A prosthetic thumb swings about one axle and bends about another, 20 mm away and square to it; the carrier joins the two. At each axle it straddles a gearcase, 12.8 mm wide over its bushes and rounded to 4.5 mm radius, and must turn with the axle. The axles are 16.4 mm long; each drives through ten 1 mm flutes at both ends, one end 5 mm and the other 6.2 mm in diameter. Each gearcase has a 2 mm stop pin on either side, 8.2 mm from its axle and reaching out to 8.2 mm from the middle. Measured at the axle from the line pointing away from the other axle, the pins must meet the carrier at 14° with the thumb fully out, and at the swing axle also at 99°, fully opposed. Torque is 2.1 N m, and 7 N m in a fall. It works under a rubber cover; 250 a year are needed.

Two crossed forks in one block need stiffness in little room, so I mill them from 7075-T6.

Each fork is 16.4 mm wide with a gap of 12.9 mm, which leaves 0.1 mm of side play and ears 1.75 mm thick. The gap ends 7.6 mm behind each axle, clear of the rounded gearcase. That leaves a solid web of 4.8 mm between the forks.

The ears have fluted holes, a small one and a larger one, so the axle goes in from one side and still drives both ears. They are bored and then broached, as no milling cutter leaves the sharp corners that the axle's flutes need. In a fall each ear takes 3.5 N m: 3.5 / 0.00225 = 1,560 N at mid-depth of ten flutes of 0.5 × 1.75 mm, or 178 MPa, which 7075 bears.

The stops are part of the ears. A horn reaches 9.8 mm past the axle and meets the pin at 14°. A slanted shoulder on the same flank meets it at 99°. The pin travels freely over the 85° between them.

CAD program (FreeCAD, mm):

```python
"""Thumb carrier."""

import math
import FreeCAD as App
import Part
from FreeCAD import Vector

AXLE_D, FORK_GAP, FORK_W = 5, 12.9, 16.4
SPLINE_DS = (AXLE_D - 0.03, 6.2)
FLUTES = 10
FLUTE_D = 1
DOWEL_D = 2
CORNER_R = 2.2
CARRIER_L = 20
CARRIER_EAR_R = 5.5
FORK_DEPTH = 7.6
SWING_RANGE = (-10, 75)
STOP_R = 8.2
STOP_ANGLE = 14
HORN_L = 9.8
SHOULDER_ROOT, SHOULDER_SLANT = 6.4, 30  # the pins at the swing axle meet the carrier's shoulders when the thumb is fully opposed


def sin(degrees):
    return math.sin(math.radians(degrees))


def cos(degrees):
    return math.cos(math.radians(degrees))


def outline(corners):
    """A face of straight sides through corners (u, v), rounded where a corner has a radius as well."""
    points = [Vector(c[0], c[1], 0) for c in corners]
    stops = []
    for k, (corner, p) in enumerate(zip(corners, points)):
        if len(corner) == 2:
            stops.append((p,))
            continue
        radius = corner[2]
        a = (points[k - 1] - p).normalize()
        b = (points[(k + 1) % len(points)] - p).normalize()
        half = a.getAngle(b) / 2
        setback = radius / math.tan(half)
        middle = p + (a + b).normalize() * (radius / math.sin(half) - radius)
        stops.append((p + a * setback, middle, p + b * setback))
    edges = []
    for stop, following in zip(stops, [*stops[1:], stops[0]]):
        if len(stop) == 3:
            edges.append(Part.Arc(*stop).toShape())
        edges.append(Part.LineSegment(stop[-1], following[0]).toShape())
    return Part.Face(Part.Wire(edges))


def spline(d):
    """The fluted hole in which a fork's ear takes the axle's torque."""
    axis = Vector(0, 0, 1)
    hole = Part.makeCylinder(d / 2, FORK_W).rotated(Vector(), axis, 90)
    flute = Part.makeCylinder(FLUTE_D / 2, FORK_W, Vector(d / 2, 0, 0))
    return hole.cut([flute.rotated(Vector(), axis, 90 + 360 * k / FLUTES) for k in range(FLUTES)])


def carrier_ear():
    """An ear of either fork, about its axle; v runs toward the web. A stop pin travels between its horn and its shoulder."""
    r, half, far = CARRIER_EAR_R, FORK_W / 2, STOP_ANGLE + SWING_RANGE[1] - SWING_RANGE[0]
    face = round(STOP_R * sin(STOP_ANGLE) - DOWEL_D / 2, 2)
    root, edge = ((u, round((DOWEL_D / 2 + (u - STOP_R * sin(far)) * sin(SHOULDER_SLANT)) / cos(SHOULDER_SLANT) - STOP_R * cos(far), 2)) for u in (SHOULDER_ROOT, half))
    return [(-3, -HORN_L, 2.5), (face, -HORN_L, 0.5), (face, -r, CORNER_R), (r - 1, -r, 1.5), (*root, CORNER_R), edge, (half, CARRIER_L / 2),
            (-half, CARRIER_L / 2), (-half, FORK_DEPTH)]


def carrier_gap():
    return [(-FORK_GAP / 2, -10), (FORK_GAP / 2, -10), (FORK_GAP / 2, FORK_DEPTH, 2.2), (-FORK_GAP / 2, FORK_DEPTH, 2.2)]


fork = outline(carrier_ear()).translated(Vector(0, 0, -FORK_W / 2)).extrude(Vector(0, 0, FORK_W))
gap = outline(carrier_gap()).rotated(Vector(), Vector(0, 1, 0), 90)
fork = fork.cut(gap.translated(Vector(-FORK_W, 0, 0)).extrude(Vector(2 * FORK_W, 0, 0)))
for z, d in zip((-FORK_W, 0), SPLINE_DS):
    fork = fork.cut(spline(d).translated(Vector(0, 0, z)))

# the other fork is the same one, turned end for end with its axle along x
other = fork.rotated(Vector(0, CARRIER_L / 2, 0), Vector(1, 0, 1), 180)

result = fork.fuse(other).removeSplitter()
Part.show(result)
```
